- Slides on a water cannon's nozzle and changes its pattern from jet to fog. 60 a year.
- Datum: along the nozzle's axis, sleeve drawn back. It moves 30 forward.
- Nozzle body: 125.8 diameter from 60 to 185, then 103.8 to its tip at 308, with two O-rings between 291 and 303.
- A fixed baffle throws 40 L/s at 7 bar out of the tip as a hollow cone of 120 degrees. Forward, the sleeve must gather it into a jet; drawn back, it must break the cone up so that fog fills its middle.
- A rod pushes with 1,500 N, and 1,900 N at its peak, through an M8 screw at 220, at -95 degrees, on a flat seat of 20 diameter, 76 from the axis.
- The body has a guide slot 6.2 wide and 3 deep at 0 degrees, which is the top. An M6 screw at 146 runs in it.
- Water must not be trapped behind the seals. Dirty water, frost.

The sleeve is round, slides on two diameters and meets fast water. I turn it from 6061-T6, mill the teeth, and hard-anodise it so that the O-rings don't wear the bore.

The bores are 126 and 104, each 0.2 over the body. The small one runs from 237 to 312. Moved 30 forward it still covers both O-rings, and then reaches to 342, so the cone strikes its wall and is gathered.

Drawn back, the mouth opens from 104 to 124 over 6 mm, along the water's own path. There 18 slots of 10 carry on outward. They take 180 of the 390 mm circumference, so nearly half the water runs straight on, and the rest hits the teeth between them and breaks up. The outside grows to 166 here and leaves about 7 of wall behind the slots.

At the rod the outside is 154, which gives the M8 thread 13 of metal. The wall at the guide screw is 8. A hole of 5 at 192 drains and vents the space between the two bores.

The model, in CadQuery:

```python
"""Pattern sleeve. Fixed fog teeth stand up from the end of its cone: half the water runs on between them, and half is broken up and fills the cone"""

import math
import cadquery as cq

UP = (0, 0, 1)
ACTUATOR_ANGLE = -95
ROD_EYE_AT = 220
GUIDE_AT = 146
FOG_TEETH, FOG_CIRCLE, FOG_FLOOR, FOG_SLOT, FOG_RAMP, NOZZLE_TIP = 18, 124, 318, 10, 32, 327
BODY_TIP = 308


def radial(angle, r, z):
    """The plane that touches a round piece: x along its axis, z outward."""
    x, y = math.cos(math.radians(angle)), math.sin(math.radians(angle))
    return cq.Plane(origin=(r * x, r * y, z), xDir=UP, normal=(x, y, 0))


ROD_SEAT_R, ROD_SEAT_D = 76, 20
FOG_WAY = cq.Vector(math.cos(math.radians(FOG_RAMP)), 0, math.sin(math.radians(FOG_RAMP)))
FOG_START, FOG_RUN = cq.Vector((FOG_CIRCLE - FOG_SLOT) / 2, 0, FOG_FLOOR + 0.5) - FOG_WAY * 3, 21
# plane, diameter, depth; threads are plain, at the major diameter
SLEEVE_HOLES = [
    (radial(0, 71, GUIDE_AT), 6, 10),
    (radial(ACTUATOR_ANGLE, ROD_SEAT_R, ROD_EYE_AT), 8, 15.5),
    (radial(180, 71, 192), 5, 9),  # drains and vents the room between sleeve and body
]

slot = (
    cq.Workplane("XY", origin=(FOG_START.x - FOG_RUN / 2, 0, FOG_START.z))
    .slot2D(FOG_RUN + FOG_SLOT, FOG_SLOT)
    .val()
)
gap = cq.Solid.extrudeLinear(slot, [], FOG_WAY * FOG_RUN)

# (radius, height) corners, with their chamfers
sleeve = (
    cq.Workplane("XZ")
    .polyline([
        (63, 138), (64, 137), (70, 137), (71, 138),
        (71, 207), (76, 207), (77, 208),
        (77, 232), (82, 232), (83, 233),
        (83, NOZZLE_TIP - 1), (82, NOZZLE_TIP),
        (FOG_CIRCLE / 2, NOZZLE_TIP), (FOG_CIRCLE / 2, FOG_FLOOR),
        (52, BODY_TIP + 4), (52, 238.5), (53.5, 237), (63, 237),
    ])
    .close()
    .revolve(360, (0, 0, 0), (0, 1, 0))
)
for k in range(FOG_TEETH):
    sleeve = sleeve.cut(cq.Workplane(obj=gap.rotate((0, 0, 0), (0, 0, 1), 360 * k / FOG_TEETH)))

rod_seat = cq.Workplane(radial(ACTUATOR_ANGLE, ROD_SEAT_R, ROD_EYE_AT)).circle(ROD_SEAT_D / 2).extrude(5)
sleeve = sleeve.cut(rod_seat)

for plane, d, depth in SLEEVE_HOLES:
    sleeve = sleeve.cut(cq.Workplane(plane).circle(d / 2).extrude(-depth))

result = sleeve
```
